Needed: the lamination for a servo motor's rotor, 765,000 a year, which is 153 in each of 5,000 motors.

The sheets form three packs of 51, each with eight surface magnets. A magnet covers 36° and has a 38.03 mm inner radius. It is bonded on before it is magnetised, and must find its place without a jig. To calm the torque, each pack's magnets are turned 3.33° from the next pack's.

Four straight M5 rods on a 56 mm circle run through all three packs, midway between the middle pack's poles. The shaft is knurled, 38.08 mm over its crests, and must drive the sheets with 42 Nm without a key. The sheet should come out of the stator sheet's 84 mm bore. Low inertia is wanted. One punched shape must serve all three packs.

The stator's die stamps this sheet first, from the same 0.5 mm M400-50A strip. At 77.6 mm it leaves a 3.2 mm ring of scrap inside the 84 mm bore.

Magnets sit on a 76 mm circle between eight ribs 0.8 mm high. The ribs leave each magnet 0.1 mm of play on either side, so they set its angle without a jig.

The skew lies in the rod holes. There are two sets of four, 5.3 mm wide, and the second is turned 48.33° from the first: one pole pitch of 45° plus one step of 3.33°. The middle pack uses the first set. The front pack uses the second, and the rear pack the second turned over, which reverses the step. One shape therefore gives all three positions on straight rods.

The bore is 38 +0.04/-0.03, always under the shaft's crests. Eight 7 mm holes take out about 0.18 kg per rotor.

The part in FreeCAD (millimetres):

```python
"""Rotor sheet."""

import math
import FreeCAD as App
import Part
from FreeCAD import Vector

SHEET_T = 0.5
SLOTS = 36
POLES = 8
SEGMENTS = 3
ROTOR_D = 76
POLE_COVER = 0.8
SKEW_STEP = 360 / SLOTS / SEGMENTS
MAGNET_SPAN = POLE_COVER * 360 / POLES
POLE_RIB_H, POLE_RIB_PLAY = 0.8, 0.1  # ribs on the sheets' rim set the magnets
ROD_PCD = 56
ROD_HOLE = 5.3
ROD_ANGLE = 22.5
LIGHT_PCD = 54
LIGHT_HOLE = 7
CORE_SEAT_D = 38


def polar(radius, degrees):
    return Vector(radius * math.cos(math.radians(degrees)), radius * math.sin(math.radians(degrees)), 0)


def arc(radius, start, end):
    return Part.Arc(polar(radius, start), polar(radius, (start + end) / 2), polar(radius, end)).toShape()


SKEW_TURN = 360 / POLES + SKEW_STEP
ROD_SPOTS = [polar(ROD_PCD / 2, ROD_ANGLE + turn + 90 * k) for turn in (0, SKEW_TURN) for k in range(4)]
LIGHT_SPOTS = [polar(LIGHT_PCD / 2, 360 * k / POLES) for k in range(POLES)]
MAGNET_SEAT_SPAN, POLE_RIB_D = MAGNET_SPAN + math.degrees(4 * POLE_RIB_PLAY / ROTOR_D), ROTOR_D + 2 * POLE_RIB_H

rim = []
for k in range(POLES):
    seat_start = 360 * k / POLES - MAGNET_SEAT_SPAN / 2
    seat_end = seat_start + MAGNET_SEAT_SPAN
    next_seat = seat_start + 360 / POLES
    rim += [
        arc(ROTOR_D / 2, seat_start, seat_end),
        Part.makeLine(polar(ROTOR_D / 2, seat_end), polar(POLE_RIB_D / 2, seat_end)),
        arc(POLE_RIB_D / 2, seat_end, next_seat),
        Part.makeLine(polar(POLE_RIB_D / 2, next_seat), polar(ROTOR_D / 2, next_seat)),
    ]
sheet = Part.Face(Part.Wire(rim)).extrude(Vector(0, 0, SHEET_T))

holes = [Part.makeCylinder(CORE_SEAT_D / 2, SHEET_T)]
holes += [Part.makeCylinder(ROD_HOLE / 2, SHEET_T, spot) for spot in ROD_SPOTS]
holes += [Part.makeCylinder(LIGHT_HOLE / 2, SHEET_T, spot) for spot in LIGHT_SPOTS]

result = sheet.cut(holes)
Part.show(result)
```
